One step in the reduction of a palm-sized actuator, turning at up to about 810 rpm on a fixed, greased 1 mm steel pin.

Axial places are measured from the inner thrust face, a 2.6 mm boss.

- Input: nylon pinion, module 0.25, 12 teeth, profile shift +0.3, 7.0 mm away, teeth from -0.15 to 1.3. Reduce its speed by 3.67.
- Output: glass-filled nylon wheel, module 0.3, 36 teeth, profile shift -0.15, also 7.0 mm away, teeth from 1.5 to 3.65. Its teeth are thinned by 0.35 module, of which 0.15 is backlash. Reduce by 3.6.
- Outer thrust face at 3.95.
- Worst tooth force at the output: 6.9 N.
- Pressure angle 20°; -10 to 45 °C.
- 200,000 a year, at the lowest piece cost.

The ratios call for a 44-tooth wheel and a 10-tooth pinion. At this volume both come in one precision moulding, with nothing to press together. Acetal runs well on steel and against both nylon neighbours.

The small pinion is the weak place. Its teeth engage over 2.15 mm, so 6.9 / (2.15 × 0.3 × 0.33) gives about 32 MPa at the root, taking a form factor of 0.33. A profile shift of +0.5 avoids thin roots, and the teeth are 0.2 module thicker, using the space that the stronger glass-filled wheel gives up.

The wheel is 1.1 mm thick and the pinion 2.55. A 2.4 mm collar, 0.1 high, keeps the teeth off the outer thrust face. Total length is 3.75, leaving 0.2 of end play. The bore is 1.08.

Three gates fill the web evenly. They sit in wells 0.3 mm deep at 3 mm radius, outside the thrust boss, so their stubs can't rub.

CAD program (CadQuery, mm):

```python
"""Second gear. z = 0 is the wheel's back, 0.1 mm out from the inner thrust face when the end play is shared evenly."""

import math
import cadquery as cq

LEAD_IN = 0.3
STAGES = [(0.2, 10, 54, 0.4, -0.4), (0.25, 12, 44, 0.3, -0.3), (0.3, 10, 36, 0.5, -0.15), (0.4, 10, 36, 0.4, 0)]
PRESSURE_ANGLE = 20
BACKLASH = 0.15  # modules, taken off the wheels
THICKENING = (0, 0, 0.2, 0)  # modules that each stage's pinion gains and its wheel gives up: acetal gains from glass-filled nylon
PIN_D = 1
BORE_PLAY = 0.08
SECOND_GEAR_X = (5.3, 6.4, 9.05)
COLLAR_D, COLLAR_L = 2.4, 0.1
GATES, GATE_R, WELL_D, WELL_DEEP = 3, 3, 1.4, (0.2, 0.3, 0.4)  # each compound gear is filled through a ring of wells in its web


def bore(diameter, depth, lead_in=LEAD_IN, draft=0.0):
    """The room of a hole with a chamfered mouth, from z = 0 downward; with draft it has its diameter at the bottom."""
    r = diameter / 2
    mouth = r + (depth - lead_in) * math.tan(math.radians(draft))
    return (
        cq.Workplane("XZ")
        .polyline([(0, 0), (0, -depth), (r, -depth), (mouth, -lead_in), (mouth + lead_in, 0)])
        .close()
        .revolve(360, (0, 0), (0, 1))
    )


def gear_outline(module, teeth, shift=0.0, thinning=0.0):
    """An involute spur gear with rounded roots and a tooth on +x."""
    angle = math.radians(PRESSURE_ANGLE)
    pitch = module * teeth / 2
    base, root, tip = pitch * math.cos(angle), pitch - module * (1.25 - shift), pitch + module * (1 + shift)
    foot = root + 0.2 * module
    start = max(base, foot)
    middle = (2 * start + tip) / 3
    thickness = module * (math.pi / 2 + 2 * shift * math.tan(angle) - thinning)

    def involute(radius):
        roll = math.acos(min(base / radius, 1))
        return math.tan(roll) - roll

    def polar(radius, turn):
        return radius * math.cos(turn), radius * math.sin(turn)

    def flank(tooth, side, radius):
        half = thickness / (2 * pitch) + involute(pitch) - involute(radius)
        return polar(radius, 2 * math.pi * tooth / teeth + side * half)

    outline = cq.Workplane("XY").moveTo(*flank(0, -1, foot))
    for tooth in range(teeth):
        if start > foot:
            outline = outline.lineTo(*flank(tooth, -1, start))
        outline = (
            outline.threePointArc(flank(tooth, -1, middle), flank(tooth, -1, tip))
            .lineTo(*flank(tooth, 1, tip))
            .threePointArc(flank(tooth, 1, middle), flank(tooth, 1, start))
        )
        if start > foot:
            outline = outline.lineTo(*flank(tooth, 1, foot))
        outline = outline.threePointArc(polar(root, 2 * math.pi * (tooth + 0.5) / teeth), flank(tooth + 1, -1, foot))
    return outline.close()


def pinion_outline(stage):
    module, teeth, _, shift, _ = STAGES[stage]
    return gear_outline(module, teeth, shift, -THICKENING[stage])


def wheel_outline(stage):
    module, _, teeth, _, shift = STAGES[stage]
    return gear_outline(module, teeth, shift, BACKLASH + THICKENING[stage])


stage = 1
levels = SECOND_GEAR_X

_, shoulder, end = (x - levels[0] for x in levels)
wheel = wheel_outline(stage).extrude(shoulder)
pinion = pinion_outline(stage + 1).extrude(end - COLLAR_L - shoulder).translate((0, 0, shoulder))
collar = cq.Workplane("XY").workplane(offset=end).circle(COLLAR_D / 2).extrude(-COLLAR_L)
gear = wheel.union(pinion).union(collar)
gear = gear.cut(bore(PIN_D + BORE_PLAY, end, 0.15).rotate((0, 0, 0), (1, 0, 0), 180))

# The stubs of the gates stay down in these wells, away from the thrust faces
wells = cq.Workplane("XY").polarArray(GATE_R, 0, 360, GATES).circle(WELL_D / 2).extrude(WELL_DEEP[stage], taper=20)

result = gear.cut(wells)
```
